- Job: lies between a charging pedestal's steel base plate and its concrete foundation, and keeps splashes and damp from rising into the column through the plate's cable opening.
- Datum: the plate's centre, x to the front, y to the side.
- Plate above: 365 x 265 mm, long side along y, with bowed sides and rounded corners.
- Studs: four M12 at x ±60, y ±115.
- Cables rising through: 25 mm across at (-32.5, 0), and 6 mm at (3.5, 35).
- Two drain hoses, 8 mm across, end level with the plate's underside at (-69.5, ±84). Their water must get out at the rear.
- Room: inside a plinth skirt of 369 x 269 mm, which stands on the concrete. Two notches at the foot of its rear side, 10 mm wide and 3 mm high at y ±84, let the drains' water out.
- Outdoors, -25 to +40 °C, always damp, and clamped by the stud nuts.
- 1,500 a year.

The mat has to seal round cables and studs, yet let two drains run out underneath. I cut it from 3 mm EPDM sheet, which stands water and frost and follows rough concrete. It is flat, so a steel-rule die makes it in one stroke.

The outline copies the plate's, so the whole plate is bedded. The stud holes are 12 mm, close on the M12 threads. The cable holes are 26 and 7 mm, 1 mm over each cable, so the plate's large opening is closed but for a narrow ring.

Each drain gets a channel 10 mm wide, which starts round the hose's end and runs straight to the rear edge. It is cut through the full 3 mm, so the concrete forms its floor and no moulded groove is needed. The channels stay apart from the cable holes, so drain water has no open path to them.

The part in build123d (millimetres):

```python
"""Splash mat."""

from math import sqrt
from build123d import *

WIDTH = 375
DEPTH = 275
SIDE_R, CORNER_R, LEAST_CORNER_R = 600, 40, 10
MAT_T = 3
BASE_INSET = 5
ANCHOR_PITCH = (120, 230)  # four M12 studs
WEEP_W = 10
POST_X = 76
GEAR_T = 1.5
SUPPLY_D = 25
SUPPLY_ENTRY = (0, 42)
NETWORK_D = 6
NETWORK_ENTRY = (35, 78)
HOSE_X = 84
TIED_Z = 5


def corners(pitch, at=(0, 0)):
    return [(at[0] + i * pitch[0] / 2, at[1] + k * pitch[1] / 2) for k in (-1, 1) for i in (-1, 1)]


OUTFALLS = [(GEAR_T - POST_X + TIED_Z, k * HOSE_X) for k in (-1, 1)]


def plan(inset, z=0):
    """The pedestal's outline, set in by inset, at height z."""
    end, side, corner = WIDTH / 2 - inset, SIDE_R - inset, max(CORNER_R - inset, LEAST_CORNER_R)
    far = Vector(DEPTH / 2 - SIDE_R, 0)  # centre of the side arc
    x = ((side - corner) ** 2 - (end - corner) ** 2 - far.X ** 2) / (-2 * far.X)
    centre = Vector(x, sqrt((end - corner) ** 2 - x ** 2))
    a, b = far + (centre - far).normalized() * side, centre.normalized() * end
    points = [(a.X, -a.Y), (a.X, a.Y), (b.X, b.Y), (-b.X, b.Y), (-a.X, a.Y), (-a.X, -a.Y), (-b.X, -b.Y), (b.X, -b.Y)]
    with BuildSketch(Plane.XY.offset(z)) as outline:
        with BuildLine():
            for p, q, r in zip(points, points[1:] + points[:1], (side, corner, end, corner) * 2):
                RadiusArc(p, q, -r)
        make_face()
    return outline.sketch


def discs(points, d):
    """Round holes, to be taken from a sketch."""
    with BuildSketch() as holes:
        with Locations(*points):
            Circle(d / 2)
    return holes.sketch


with BuildPart() as mat:
    with BuildSketch():
        add(plan(BASE_INSET))
        add(discs(corners(ANCHOR_PITCH), 12), mode=Mode.SUBTRACT)
        for (aside, out), d in ((SUPPLY_ENTRY, SUPPLY_D), (NETWORK_ENTRY, NETWORK_D)):
            add(discs([(GEAR_T - POST_X + out, aside)], d + 1), mode=Mode.SUBTRACT)
        for x, y in OUTFALLS:  # a channel leads each drain out to the rear edge
            SlotCenterPoint((-DEPTH / 2, y), (x, y), WEEP_W, mode=Mode.SUBTRACT)
    extrude(amount=MAT_T)

result = mat.part
```
